- Function: a hoop-shaped wing over the tail of a toy car, and the first thing to touch when it lands on its roof.
- Position, in mm: x rearward from midway between the axles, y from the centre plane, z up from the ground.
- Stands on the body's two rear ridges, whose inner slopes run (y, z) from (42, 102) to (26, 97) at x 60, from (41, 104) to (23, 96.6) at x 85, and from (38, 103) to (21, 94.6) at x 105.
- Four wells, 5.7 across: (98, ±35.6) with floor at z 95, and (76, ±37.8) with floor at z 94. Floors are 1.6 thick, for 2.6 x 8 screws from below.
- Room: up to z 140, and back to x 190.
- Roof landing from 250 mm with 0.8 kg: 2 J.
- 100,000 a year, used outdoors in all seasons.

A brittle wing could snap at its feet on a roof landing. I make it from PP, so that the hoop can bend and spring back. The grade must be an impact copolymer with a UV stabiliser: homopolymer PP turns brittle near 0 °C, and unstabilised PP turns brittle in sunlight, so either could snap at the feet after all.

It is one injection moulding, parted along its leading and trailing edges, so it needs no slides. The blade is 38 mm deep at the middle and 2.4 mm thick there. It thickens to 3.6 mm in the legs, where the bending is greatest.

The legs sweep forward as they come down, which carries the blade back beyond the body's end while the feet stand on the ridges. The top lies at about z 122 and the trailing edge at x 161, well inside the room.

Each foot has two posts, 22 mm apart along the body, so a push from behind loads them as a pair and does not twist a single screw. The posts are 5.4 mm across with 7 mm deep holes; the screws enter by 6.4 mm. The feet follow the body with a 0.15 mm gap.

CAD program (build123d, mm):

```python
"""Rear spoiler."""

import functools
import math
from build123d import *

PILOT_D = 2.1
BOSS_D = 5.4
LEAD_IN = 0.5
SKIN = [(-129, 21, 52.5, 17.5, 53.8, 12, 54.2), (-114, 29, 56, 21, 62, 14, 62.6), (-100, 35.5, 59, 23, 68, 16, 68.4), (-80, 43.5, 64, 27, 75.4, 21, 75.6),
        (-58, 46.8, 72, 32, 80.4, 26, 80.2), (-30, 47, 81, 36.5, 86.6, 29, 85.6), (0, 47, 87.5, 39, 93, 30, 91), (30, 47, 91, 41, 99, 29, 95.6),
        (60, 47, 92, 42, 102, 26, 97), (85, 46.5, 91.5, 41, 104, 23, 96.6), (105, 44, 89, 38, 103, 21, 94.6), (122, 38, 86.5, 32.5, 97, 19, 90.6),
        (141, 28, 83.5, 24, 86, 15, 84)]
SKIN_FOOT = 44
SKIN_DRAFT = 1.5
CROWN = 0.8
SHOULDER_BULGE = 0.06
SEAM = 0.15
WING = [(0, 123, 121, 161, 120.2, 2.4), (12, 122.5, 120.8, 160.6, 120, 2.4), (21, 119, 119.8, 158.5, 119.2, 2.7), (27, 109, 117.2, 149, 117.4, 3.2),
        (32, 91, 112, 130, 113, 3.6), (35.8, 71, 104.6, 109, 105.8, 3.6), (39, 52, 95.5, 92, 96.5, 3.4)]  # y, leading edge, trailing edge, thickness
WING_CAMBER, WING_POSTS = 0.6, [(98, 35.6, 95), (76, 37.8, 94)]  # two posts under the foot of each leg


def corners(points):
    """Each corner with its radius and the directions in and out."""
    spots = [Vector(p[0], p[1]) for p in points]
    for k, p in enumerate(points):
        yield spots[k], (p[2] if len(p) > 2 else 0), (spots[k] - spots[k - 1]).normalized(), (spots[(k + 1) % len(spots)] - spots[k]).normalized()


def outline(points):
    """A closed wire through corners (x, y) or (x, y, radius)."""
    ends, edges = [], []
    for at, r, a, b in corners(points):
        turn = math.acos(max(-1, min(1, a.dot(b))))
        reach = r * math.tan(turn / 2)
        ends.append((at - a * reach, at + (b - a).normalized() * (r / math.cos(turn / 2) - r) if reach else None, at + b * reach))
    for (start, middle, end), after in zip(ends, [*ends[1:], ends[0]]):
        if middle is not None:
            edges.append(Edge.make_three_point_arc(start, middle, end))
        edges.append(Edge.make_line(end, after[0]))
    return Wire(edges)


def peg(at, d, z0, z1, lean=0.5, plane=Plane.XY):
    """A round boss or core pin: d across at z0, tapering toward z1."""
    foot = Plane(plane.from_local_coords((at[0], at[1], z0)), z_dir=plane.z_dir * (z1 - z0))
    high = abs(z1 - z0)
    return Solid.make_cone(d / 2, d / 2 - high * math.tan(math.radians(lean)), high, foot) if lean else Solid.make_cylinder(d / 2, high, foot)


def pilot(at, z0, z1, d=PILOT_D):
    """A cored hole for a thread-forming screw, with its lead-in."""
    way, taper = math.copysign(1, z1 - z0), abs(z1 - z0) * math.tan(math.radians(0.5))
    mouth = d / 2 + min(taper / 2, 0.04)
    steps = [(0, z0 - way), (d / 2 + 0.3, z0 - way), (d / 2 + 0.3, z0), (mouth, z0 + way * LEAD_IN), (mouth - taper, z1), (0, z1)]
    return turned(steps).translate((at[0], at[1], 0))


def turned(profile):
    """A profile of (radius, z) revolved about z."""
    with BuildPart() as feature:
        with BuildSketch(Plane.XZ):
            add(Face(outline(profile)))
        revolve(axis=Axis.Z)
    return feature.solid()


def row_at(rows, x):
    """The row at x, on curves that pass through the given rows and never overshoot them."""
    rates = [[(v - u) / (b[0] - a[0]) for u, v in zip(a, b)] for a, b in zip(rows, rows[1:])]
    slopes = [rates[0], *([2 * p * q / (p + q) if p * q > 0 else 0 for p, q in zip(a, b)] for a, b in zip(rates, rates[1:])), rates[-1]]
    k = max(0, min(sum(r[0] <= x for r in rows) - 1, len(rows) - 2))
    h = rows[k + 1][0] - rows[k][0]
    t = (x - rows[k][0]) / h
    return [(1 + 2 * t) * (1 - t) ** 2 * a + t * (1 - t) ** 2 * h * p + t * t * (3 - 2 * t) * b + t * t * (t - 1) * h * q
            for a, b, p, q in zip(rows[k], rows[k + 1], slopes[k], slopes[k + 1])]


def stations(x0, x1, count):
    return [x0 + (x1 - x0) * k / (count - 1) for k in range(count)]


def sunk(section, x, wall):
    """The points of section(x), which run from +y over the top to -y, moved into the body by a wall's thickness."""
    points, ahead, out = section(x), section(x + 0.1), []
    for k, p in enumerate(points):
        a, b = (p - points[k - 1]) if k else (points[1] - p), (points[k + 1] - p) if k + 1 < len(points) else (p - points[k - 1])
        way = (a.normalized() + b.normalized()).normalized()
        inward = Vector(0, -way.Z, way.Y)
        out.append(p + inward * (wall * math.hypot(1, (ahead[k] - p).dot(inward) / 0.1) / way.dot(a.normalized())))
    return out


def skin_points(x):
    _, y1, z1, y2, z2, y3, z3 = row_at(SKIN, x)
    foot = y1 + (z1 - SKIN_FOOT) * math.tan(math.radians(SKIN_DRAFT))
    half = [(foot, SKIN_FOOT), (y1, z1), ((y1 + y2) / 2 + (z2 - z1) * SHOULDER_BULGE, (z1 + z2) / 2 + (y1 - y2) * SHOULDER_BULGE), (y2, z2), (y3, z3)]
    return [Vector(x, y, z) for y, z in (*half, (0, z3 + CROWN), *((-y, z) for y, z in reversed(half)))]


@functools.cache
def skin(wall=0.0, lift=0.0):
    """The body's form, or the room inside it."""
    wires = []
    for x in stations(SKIN[0][0], SKIN[-1][0], 28):
        p = [v + Vector(0, 0, lift) for v in sunk(skin_points, x, wall)]
        line, arc = Edge.make_line, Edge.make_three_point_arc
        wires.append(Wire([line(p[0], p[1]), arc(*p[1:4]), line(p[3], p[4]), arc(*p[4:7]), line(p[6], p[7]), arc(*p[7:10]), line(p[9], p[10]), line(p[10], p[0])]))
    return Solid.make_loft(wires)


def pair(x, y, z):
    return [(x, -y, z), (x, y, z)]


def trim_post(at, top, within):
    """A screw post that hangs from a trim piece into its well."""
    with BuildPart() as post:
        add(peg(at, BOSS_D, at[2], 130, -0.5))
        add(within, mode=Mode.INTERSECT)
        add(peg(at, BOSS_D, at[2], at[2] + 4, -0.5))
        add(pilot(at, at[2], top), mode=Mode.SUBTRACT)
    return post.part


def wing_point(y, t, up):
    """A place on the hoop: t runs along the chord from the leading edge, up through the thickness from its middle."""
    rows = [*((-y, *rest) for y, *rest in reversed(WING[1:])), *WING]
    (_, x0, z0, x1, z1, deep), beside = row_at(rows, y), row_at(rows, y + 0.01)
    normal = Vector(0, (z1 - beside[4]) / 0.01, 1).normalized()
    return Vector(x0 + (x1 - x0) * t, y, z0 + (z1 - z0) * t) + normal * (4 * t * (1 - t) * WING_CAMBER + up * deep)


def wing_stations():
    return stations(-WING[-1][0], WING[-1][0], 79)


def under_wing():
    """All that lies under a surface through the hoop, from the foot of its leading edge to the top of its trailing edge."""
    grid = [[wing_point(y, t, 0.495 * t - 0.26) for t in stations(-0.1, 1.1, 5)] for y in wing_stations()]
    return Solid.extrude(Face.make_surface_from_array_of_points(grid), (0, 0, -40))


wires = []
for y in wing_stations():
    top, low = [wing_point(y, *p) for p in ((0, 0.28), (0.5, 0.5), (1, 0.25))], [wing_point(y, *p) for p in ((1, -0.25), (0.5, -0.5), (0, -0.28))]
    wires.append(Wire([Edge.make_three_point_arc(*top), Edge.make_line(top[-1], low[0]), Edge.make_three_point_arc(*low), Edge.make_line(low[-1], top[0])]))
feet = under_wing() + skin(0, 0.8)
with BuildPart() as wing:
    add(Solid.make_loft(wires))
    add(skin(0, SEAM), mode=Mode.SUBTRACT)
    add([trim_post(p, p[2] + 7, peg(p, 8, p[2] - 1, 115, 0) & feet) for post in WING_POSTS for p in pair(*post)])

result = wing.part
```
